On the glazed roof of a machine enclosure, this part covers the seam between two 10 mm plastic panes and holds both down on the steel bar beneath. The bar is 40 mm wide and 2,240 mm long, with six M6 threads along its middle, the first 187 mm from its end and the others 373 mm apart; the panes lie on soft tape with an 8 mm gap between them, through which the screws pass. Someone cleaning below may push a pane's edge up with 200 N between two screws; beyond the outer screws the panes are bonded to the roof's edge. The yearly need is 72.

The seam needs a long, straight, stiff strip, so I saw it from 40 × 4 flat bar in S235 to 2,240 mm, as long as the bar below. Its 40 mm width covers that bar, and reaches 16 mm over each pane.

Between two screws, a push of 200 N bends it by at most 200 × 373 / 4 = 18,700 N mm. The section's modulus is 40 × 4² / 6 = 107 mm³, so the stress is 175 MPa, below the 235 of S235. By the same sum a 3 mm strip would reach 311 MPa.

The six holes are 7 mm, wider than the usual 6.6, because the end screws stand almost 1.9 m apart and errors of pitch add up. The screws pass between the panes and touch neither, so the panes can grow under the strip on their tape.

CAD program (build123d, mm):

```python
"""Roof strip."""

import math
from collections import namedtuple
from build123d import *

CELL_L = 9000
CELL_W = 2400
FLOOR_T = 10
POST_D = 40
ROOF_Z = 2955
PANEL_T = 10
BAR, BAR_WALL, HEADER_H, COVER_STRIP_T, COVER_STRIP_SCREWS = 40, 4, 100, 4, 6  # slim bars in the panes' tint carry each seam and edge of the glazing
STRIP_HOLE = 7  # M6 coarse to ISO 273, as the strip's end screws stand almost 1.9 m apart
STOCK = 4
MILL_R = 10
Drilling = namedtuple("Drilling", "place d depth tap tap_depth")
Slot = namedtuple("Slot", "place d length depth")
Facing = namedtuple("Facing", "place d")
Pad = namedtuple("Pad", "place length width")


def lift(z):
    return Pos(0, 0, z)


def heading(place, way=(0, 0, 1)):
    return [round(v, 6) + 0.0 for v in ((place * Pos(*way)).position - place.position).normalized()]


def at(frame, places, z=0):
    return [frame * place * lift(z) for place in places]


def drilled(places, d, depth):
    return [Drilling(place, d, depth, 0, 0) for place in places]


def revolved(points, place=Location()):
    face = Face(Wire.make_polygon([(r, 0, z) for r, z in points]))
    return Solid.revolve(face, 360, Axis.Z).moved(place)


def drill(holes):
    """Drilled and tapped holes, each with its drill's point."""
    tools = []
    for place, d, depth, tap, tap_depth in holes:
        mouth = [(tap / 2, 1), (tap / 2, -tap_depth), (d / 2, -tap_depth)] if tap else [(d / 2, 1)]
        tools.append(revolved([(0, 1), *mouth, (d / 2, -depth), (0, -depth - 0.3 * d)], place))
    if tools:
        add(tools, mode=Mode.SUBTRACT)


def machine(cuts):
    """Faces, slots and seats; a seat has a lead-in at its mouth."""
    for cut in cuts:
        if isinstance(cut, Pad):
            extrude(oblong(cut.length, cut.width, MILL_R).moved(cut.place), amount=4 * STOCK, dir=heading(cut.place), mode=Mode.SUBTRACT)
            continue
        if isinstance(cut, Slot):
            extrude(slotted(cut.length, cut.d).moved(cut.place), amount=cut.depth, dir=heading(cut.place, (0, 0, -1)), mode=Mode.SUBTRACT)
            continue
        r = cut.d / 2
        if isinstance(cut, Facing):
            points = [(0, 0), (r, 0), (r, 4 * STOCK), (0, 4 * STOCK)]
        else:
            mouth = [(r, -cut.lead), (r + cut.lead, 0), (r + cut.lead, 0.2)] if cut.lead else [(r, 0.2)]
            points = [(0, -cut.depth), (r, -cut.depth), *mouth, (0, 0.2)]
        add(revolved(points, cut.place), mode=Mode.SUBTRACT)


def outline(points, plane=Plane.XY):
    return plane * Face(Wire.make_polygon(points if sum(a[0] * b[1] - b[0] * a[1] for a, b in zip(points, [*points[1:], points[0]])) > 0 else points[::-1]))


def two_circles(r0, r1, centres, place=Location()):
    """Two circles, the first at the origin and the second along x, joined by their tangents."""
    s = (r0 - r1) / centres
    c = math.sqrt(1 - s * s)
    a, b = (r0 * s, r0 * c), (centres + r1 * s, r1 * c)
    edges = [Edge.make_three_point_arc(a, (-r0, 0), (a[0], -a[1])), Edge.make_line((a[0], -a[1]), (b[0], -b[1])),
             Edge.make_three_point_arc((b[0], -b[1]), (centres + r1, 0), b), Edge.make_line(b, a)]
    return Face(Wire(edges)).moved(place)


def oblong(length, width, r):
    face = outline([(x * length / 2, y * width / 2) for x, y in ((-1, -1), (1, -1), (1, 1), (-1, 1))])
    return face.fillet_2d(r, face.vertices())


def slotted(length, width):
    return two_circles(width / 2, width / 2, length - width, Pos((width - length) / 2, 0, 0))


HEADER = (CELL_L / 2, BAR, HEADER_H, BAR_WALL, BAR_WALL + 1)
ROOF_W, ROOF_UNDER = CELL_W - 2 * POST_D, ROOF_Z - PANEL_T
END_HEADER, RAFTER, MULLION = [(length, BAR, BAR, *HEADER[3:]) for length in (ROOF_W - BAR, ROOF_W - 2 * BAR, ROOF_UNDER - BAR - FLOOR_T)]
STRIP_SCREWS, ROOF_STRIP_SCREWS = [[Pos((k + 0.5) * bar[0] / COVER_STRIP_SCREWS, 0, 0) for k in range(COVER_STRIP_SCREWS)] for bar in (MULLION, RAFTER)]
COVER_STRIP_HOLES, ROOF_STRIP_HOLES = [drilled(at(lift(COVER_STRIP_T / 2), places), STRIP_HOLE, COVER_STRIP_T + 1) for places in (STRIP_SCREWS, ROOF_STRIP_SCREWS)]
length = RAFTER[0]
width = BAR
t = COVER_STRIP_T
holes = ROOF_STRIP_HOLES
cuts = ()

with BuildPart() as pane:
    Box(length, width, t, align=(Align.MIN, Align.CENTER, Align.CENTER))
    machine(cuts)
    drill(holes)

result = pane.part
```
